This base carries a circuit board and its connectors inside a living-room signal box, stands on four stick-on feet at x ±62, y ±22, and is needed 50,000 times a year. With x right, y rearward and z up from the middle of its underside (mm), the board's underside is at z 6, with M3 fixings at (±44, 14), (0, 14) and (±44, −14); five HDMI shells, 15 × 5.55, end at y 29.4 on centres x −55, −33, −11, 11 and 33, z 11, and a power socket's axis is at x 55, z 11.2. The cover's end walls have inner faces at x ±69.09, its front wall at y −28.59, and its rear lip comes down to z 17.2, flush at y 29.5; M3 screws through the end walls at y ±24.5, z 6.5 bring in 25 N each, or up to 50 N each when the load is at one end, and must earth the cover.

The shells reach into the rear wall, so the board must be lowered slightly forward and slid back. The front edge therefore gets only a 4.5 mm lip, 1.5 mm below the board, while the rear wall rises to z 16.85, 0.35 mm under the cover's lip.

The piece is one 0.91 mm galvanised sheet from a progressive die, powder-coated outside with the tabs left bare for earthing. Windows of 16 × 6.55 mm leave 0.5 mm round each shell and 6 mm webs between them. Five 4.22 mm holes take clinched standoffs.

Four end tabs meet the cover with 0.2 mm of play a side. Flat sheet would give an M3 screw 1.8 pitches, so each tab has a collar extruded 1 mm inward and tapped, which makes 3.8. Reliefs 1.5 mm wide free the tabs and the lip for bending.

At 50 N, a 10 mm strip over the 6.9 mm from tab to foot would see 250 MPa, so this needs a test.

The part in CadQuery (millimetres):

```python
"""Base."""

import math

import cadquery as cq

WIDTH, DEPTH, HEIGHT = 140, 59, 22
SHEET = 0.91  # zinc-coated; order by thickness, since 20 gauge zinc-coated sheet is 1.01
BEND_R = 0.75
BEND_OUT = BEND_R + SHEET
CORNER_R = 0.45  # corners of the blanks
PLAY = 0.35  # between cover and base, for two coats and the bends' scatter
COVER_LIP = 4.8  # the cover's rear lip, flush over the base's rear wall
SCREW_Y = 24.5
SCREW_Z = 6.5
BASE_W = WIDTH - 2 * (SHEET + PLAY)
BASE_FRONT = DEPTH / 2 - SHEET - PLAY
BASE_LIP_W, BASE_LIP_H = 100, 4.5
REAR_H = HEIGHT - COVER_LIP - PLAY
TAB_W, TAB_WALL_W, TAB_H = 10, 10.9, 11
TAB_PLAY = 0.2  # a side, between uncoated faces: the cover slips on, and the screws spring it shut
TAB_X = WIDTH / 2 - SHEET - TAB_PLAY
TAB_Y = DEPTH / 2 - BEND_OUT - TAB_W / 2
RELIEF_W, RELIEF_DEPTH = 1.5, 0.8
THREAD = 3
COLLAR_H = 1  # extruded inward from each tab and tapped M3
PORT_PITCH = 22
*HDMI_XS, JACK_X = [(i - 2.5) * PORT_PITCH for i in range(6)]
WINDOW_PLAY, JACK_HOLE = 0.5, 8.5
BOARD_T = 1.6
POST_X, POST_Y = 2 * PORT_PITCH, 14
POSTS = [(-POST_X, POST_Y), (0, POST_Y), (POST_X, POST_Y), (-POST_X, -POST_Y), (POST_X, -POST_Y)]
POST_H = 6
POST_HOLE = 4.22
BOARD_TOP = POST_H + BOARD_T
HDMI_W, HDMI_H, HDMI_SIDE, HDMI_FLOOR = 14, 4.55, 3.1, 10.6
HDMI_HALF = [(HDMI_FLOOR / 2, -HDMI_H / 2), (HDMI_W / 2, HDMI_H / 2 - HDMI_SIDE), (HDMI_W / 2, HDMI_H / 2)]
HDMI_CORNERS = HDMI_HALF + [(-x, y) for x, y in reversed(HDMI_HALF)]  # wide side up
HDMI_SHELL = 0.5
HDMI_AXIS = 3.4
DC_SOCKET_AXIS = 3.6  # the plug's axis above the board
BASE_FLANGES = [
    *[(angle, TAB_X, shift, TAB_W, TAB_WALL_W, TAB_H) for angle in (90, -90) for shift in (-TAB_Y, TAB_Y)],
    (180, BASE_FRONT, 0, BASE_LIP_W, BASE_LIP_W, BASE_LIP_H),
    (0, DEPTH / 2, 0, 2 * (TAB_X - BEND_OUT), BASE_W, REAR_H),
]


def flange(angle, reach, shift, root, width, height):
    """A square bend and its wall, rising from a panel that lies on z = 0."""
    diagonal = math.sqrt(0.5)
    bend = (
        cq.Workplane("YZ")
        .moveTo(0, SHEET)
        .threePointArc((BEND_R * diagonal, BEND_OUT - BEND_R * diagonal), (BEND_R, BEND_OUT))
        .lineTo(BEND_OUT, BEND_OUT)
        .threePointArc((BEND_OUT * diagonal, BEND_OUT - BEND_OUT * diagonal), (0, 0))
        .close()
        .extrude(root / 2, both=True)
    )
    wall = (
        cq.Workplane("XZ", origin=(0, BEND_OUT, 0))
        .center(0, (BEND_OUT + height) / 2)
        .rect(width, height - BEND_OUT)
        .extrude(SHEET)
        .edges("|Y and >Z")
        .fillet(CORNER_R)
    )
    return bend.union(wall).translate((shift, reach - BEND_OUT, 0)).rotate((0, 0, 0), (0, 0, 1), angle)


def hdmi_outline(grow):
    """The type A opening about its middle, grown all round."""
    return cq.Workplane("XZ").polyline(HDMI_CORNERS).close().offset2D(grow)


def screw_seats(reach):
    """The case screws' places on the two end faces at x = -reach and reach, z pointing out."""
    return [
        cq.Plane(origin=(side * reach, y, SCREW_Z), xDir=(0, 1, 0), normal=(side, 0, 0))
        for side in (-1, 1)
        for y in (-SCREW_Y, SCREW_Y)
    ]


tab_root, lip_root = TAB_X - BEND_OUT, BASE_FRONT - BEND_OUT
base = (
    cq.Workplane("XY")
    .box(2 * tab_root, BASE_FRONT + DEPTH / 2 - BEND_OUT, SHEET, centered=(True, False, False))
    .translate((0, -BASE_FRONT, 0))
)
# the floor reaches the cover between the tabs
base = base.union(cq.Workplane("XY").box(BASE_W, 2 * TAB_Y - TAB_W, SHEET, centered=(True, True, False)))
base = base.cut(
    cq.Workplane("XY")
    .center(0, -lip_root - BEND_OUT / 2)
    .rect(BASE_LIP_W, BEND_OUT)
    .extrude(SHEET)
)

relief_l = 2 * (BEND_OUT + RELIEF_DEPTH)
tab_reliefs = (
    cq.Workplane("XY")
    .rarray(2 * TAB_X, 2 * TAB_Y - TAB_W - RELIEF_W, 2, 2)
    .rect(relief_l, RELIEF_W)
    .extrude(SHEET)
    .edges("|Z")
    .fillet(CORNER_R)
)
lip_reliefs = (
    cq.Workplane("XY")
    .pushPoints([(side * (BASE_LIP_W + RELIEF_W) / 2, -BASE_FRONT) for side in (-1, 1)])
    .rect(RELIEF_W, relief_l)
    .extrude(SHEET)
    .edges("|Z")
    .fillet(CORNER_R)
)
post_holes = cq.Workplane("XY").pushPoints(POSTS).circle(POST_HOLE / 2).extrude(SHEET)
base = base.cut(tab_reliefs).cut(lip_reliefs).cut(post_holes)

for sizes in BASE_FLANGES:
    base = base.union(flange(*sizes))

window = hdmi_outline(HDMI_SHELL + WINDOW_PLAY).extrude(SHEET)
for x in HDMI_XS:
    base = base.cut(window.translate((x, DEPTH / 2, BOARD_TOP + HDMI_AXIS)))
base = base.cut(
    cq.Workplane("XZ", origin=(JACK_X, DEPTH / 2, BOARD_TOP + DC_SOCKET_AXIS))
    .circle(JACK_HOLE / 2)
    .extrude(SHEET)
)

for seat in screw_seats(TAB_X):
    collar = cq.Workplane(seat).circle((THREAD + SHEET) / 2).extrude(-(SHEET + COLLAR_H))
    bore = cq.Workplane(seat).circle(THREAD / 2).extrude(-(SHEET + COLLAR_H))
    base = base.union(collar).cut(bore)

result = base
```
